Cells stand face to face in a module, and their metal cases must not touch. This part insulates the sides of one case.

The case it covers:
- 148 × 40 mm and 102 mm high, with radii of 3 mm on the uprights, 2 mm round the bottom and 0.4 mm round the top;
- a weld seam runs round it, 101 mm above its bottom.

Other neighbours:
- a stiff insulating patch lies on the top, its edge 0.7 mm in from the case's edge;
- a pad, 147.6 × 39.6 mm, goes under the bottom, on a cooling plate.

What it must do:
- leave no gap between itself and the patch along the straight edges;
- keep the covered case within 150 × 41 mm;
- pass heat at the bottom;
- go on by machine, 3,000,000 times a year.

One sheet, folded like a parcel, covers the case without a joint on its broad faces. It is polyester film, die cut flat; at 0.1 mm it folds sharply and hardly slows the heat.

The sheet runs under the bottom and up both broad faces. Its side flaps lap by 12 mm on the narrow sides, and a 30 mm wide ear folds up 24.5 mm over them from the bottom. Three layers lie there, so the covered case measures 148.6 × 40.2 mm.

At the top the straight edges cover the seam and tuck 2.5 mm over the rim. The patch then laps the tuck by about 1.8 mm.

The flaps start 3 mm above the bottom, so the sheet can fold without bunching. The price is bare metal at the four bottom corners, and slivers at the top corners, where there is no tuck.

CAD program (build123d, mm):

```python
"""Outer film. It covers the lid's seam, and its straight edges are tucked over the rim."""

from build123d import *

WIDTH, THICK, HEIGHT = 148, 40, 102
CORNER, HEEL = 3, 2  # outside radii of the upright and the bottom edges
RIM_T, RIM_R = 1, 0.4  # the lid's rim lies on the can and is welded from the side
FILM = 0.1
ADHESIVE = 0.02
TUCK = 2.5  # the film is folded onto the lid, under the patch
LAP, EAR_W, EAR_H, RELIEF = 12, 30, 24.5, 1  # folds on the narrow sides
OUTER_FILM = (WIDTH + 2 * ADHESIVE, THICK + 2 * ADHESIVE, FILM + HEIGHT - RIM_R, HEEL)


def channel(plane, span, leg, radius, length):
    """Film folded to a U, with its back on the plane's x axis; span and radius are inside sizes."""
    with BuildPart() as fold:
        with BuildSketch(plane):
            with Locations((0, leg)):
                RectangleRounded(span + 2 * FILM, 2 * leg, radius + FILM)
                RectangleRounded(span, 2 * (leg - FILM), radius, mode=Mode.SUBTRACT)
                Rectangle(2 * span, 2 * leg, align=(Align.CENTER, Align.MIN), mode=Mode.SUBTRACT)
        extrude(amount=length / 2, both=True)
    return fold.part


def envelope(length, thick, height, heel):
    """One sheet under the bottom and up both faces; its flaps lap on the narrow sides, and two ears fold up over them."""
    flap_foot = heel + RELIEF
    with BuildPart() as film:
        add(channel(Plane.YZ, thick, height, heel, length - 2 * CORNER))
        for ply, side in enumerate((-1, 1)):
            face = Plane((0, side * (thick / 2 + FILM), (height + flap_foot) / 2), (-side, 0, 0), (0, 0, 1))
            add(channel(face, length + 2 * ply * FILM, (thick + LAP) / 2 + FILM, CORNER, height - flap_foot))
        add(channel(Plane.XZ, length + 4 * FILM, EAR_H, heel, EAR_W))
    return film.part


length, thick, height, _ = OUTER_FILM
top, half = height + RIM_R + FILM, thick / 2 - CORNER
with BuildPart() as film:
    add(channel(Plane((0, 0, top), (0, -1, 0), (1, 0, 0)), thick, RIM_T, RIM_R, length - 2 * CORNER))
    for ply, side in enumerate((-1, 1)):
        end = Plane((0, side * half / 2, top), (1, 0, 0), (0, 1, 0))
        add(channel(end, length + 2 * ply * FILM, RIM_T, RIM_R, half))
    Box(length - 2 * TUCK, thick - 2 * TUCK, 2 * top, mode=Mode.SUBTRACT)
    add(envelope(*OUTER_FILM))

result = film.part
```
